Each leg of a toy robot hangs on a 5 mm steel shaft and needs a lever that links its swing to the other leg's. One design should serve both sides, the second turned half round: 200,000 a year.

Let x run outward from the robot's middle, with heights from the hip axis. The shaft's bearing ends at x 10.2. A pelvis rib starts at x 14.7, from 4.6 to 7 mm up. From there to the thigh's face at x 19.3 there is a window reaching 4.6 mm ahead of the axis, 5 mm behind, 4.6 mm up and 10 mm down. The thigh is ABS and may be pocketed 3 mm deep.

At the top, a fork with a 5.1 mm gap, from x 9.9 to 14.8 and 4 mm thick, is centred 24 mm up. It turns 15 degrees as the leg swings 8 degrees each way. A forced leg puts 107 N on the fork and 2.6 N m into the thigh.

The lever runs on steel, slides in a fork and carries torque, so I mould it in acetal. It is symmetrical front to back, so the same piece fits both hips.

The arm is 4 mm thick, from x 10.4 to 14.4, and lies between bearing and rib. It ends in a 5 mm ball nose, which stays in contact while fork and lever turn about different axes. The neck is 3.3 mm wide and sees 107 × 2.6 / 7.3 = 38 MPa. At the end of the swing the fork also pushes sideways with 29 N, and the arm's root sees some 53. Acetal yields at about 60. Below it the arm widens to 10 mm.

An 8.4 mm hub with a key 4.8 mm wide passes through the window and ends 3 mm deep in the thigh. The key reaches 9.4 mm below the axis and takes the 2.6 N m, which a round hub could not. A pilot hole in it takes one tapping screw that holds the leg on. The bore guides the leg over 11.9 mm of shaft; it is 5.1 mm through the arm and opens to 5.26 at the hub's end, for draft.

CAD program (CadQuery, mm):

```python
"""Hip lever."""

import math
import cadquery as cq

LEG_X = 30.5
RIB_DRAFT = 0.012
PIN_DRAFT = 0.01
PIVOT_PLAY = 0.1
LEAD_IN = 0.4
PILOT_D = 1.9
HIP_SHAFT_D = 5
LEVER_X, LEVER_T, LEVER_ARM, LEVER_NOSE_D = 10.4, 4, 24, 5
LEVER = [(0, LEVER_ARM), (1.65, LEVER_ARM), (1.65, LEVER_ARM - 2.6), (3.3, LEVER_ARM - 8), (5, 6), (5, -1.5), (2.2, -4.8), (0, -4.8)]  # about the hip's axis
HUB_D, HIP_KEY, HIP_KEY_W, HIP_SCREW_DROP = 8.4, 3, 4.8, 7  # hub and key lie this deep in the thigh
THIGH_FACE = 11.2  # from the leg's parting
HUB_END = LEG_X - THIGH_FACE + HIP_KEY


def oblong(u0, u1, v0, v1, corner):
    return [(u0 + corner, v0), (u1 - corner, v0), (u1, v0 + corner), (u1, v1 - corner), (u1 - corner, v1), (u0 + corner, v1), (u0, v1 - corner), (u0, v0 + corner)]


def key_outline(grow):
    """The key's outline, moved out by grow on every side."""
    half = HIP_KEY_W / 2 + grow
    return oblong(-half, half, -HIP_SCREW_DROP - half, grow, 1.2 + grow * (2 - math.sqrt(2)))


def turned(profile, drop=0):
    """A profile of (x, radius) points turned about an axis along x, this far below the hip's."""
    return cq.Workplane("XY", origin=(0, 0, -drop)).polyline(profile).close().revolve(360, (0, 0, 0), (1, 0, 0))


def hip_key(low):
    """The lever's hub with the key that takes the hip screw, about the hip's axis; it tapers to its end in the thigh."""
    length = HUB_END - low
    grow = RIB_DRAFT * length
    hub = turned([(low, 0), (low, HUB_D / 2 + grow), (HUB_END, HUB_D / 2), (HUB_END, 0)])
    key = (
        cq.Workplane("YZ", origin=(low, 0, 0))
        .polyline(key_outline(grow)).close()
        .workplane(offset=length)
        .polyline(key_outline(0)).close()
        .loft(ruled=True)
    )
    return hub.union(key)


def make_hip_lever():
    """About the hip's axis, x as on the left side. Its ball nose works in the rocker's fork."""
    middle = LEVER_X + LEVER_T / 2
    lever = cq.Workplane("YZ", origin=(LEVER_X, 0, 0)).polyline(LEVER).mirrorY().extrude(LEVER_T)

    nose = (
        cq.Workplane("YZ", origin=(middle, 0, LEVER_ARM))
        .sphere(LEVER_NOSE_D / 2)
        .intersect(cq.Workplane("XY", origin=(middle, 0, LEVER_ARM)).box(LEVER_T, 18, 18))
    )

    r, face = (HIP_SHAFT_D + PIVOT_PLAY) / 2, LEVER_X + LEVER_T
    bore = turned([
        (LEVER_X, 0),
        (LEVER_X, r + LEAD_IN),
        (LEVER_X + LEAD_IN, r),
        (face, r),
        (HUB_END + 1, r + PIN_DRAFT * (HUB_END + 1 - face)),
        (HUB_END + 1, 0),
    ])

    # the tapered hole for the hip screw
    mouth = HUB_END + 0.1
    pilot = turned(
        [(mouth, 0), (mouth, PILOT_D / 2), (LEVER_X, PILOT_D / 2 - RIB_DRAFT * (mouth - LEVER_X)), (LEVER_X, 0)],
        HIP_SCREW_DROP,
    )

    return lever.union(nose).union(hip_key(middle)).cut(bore).cut(pilot)


result = make_hip_lever()
```
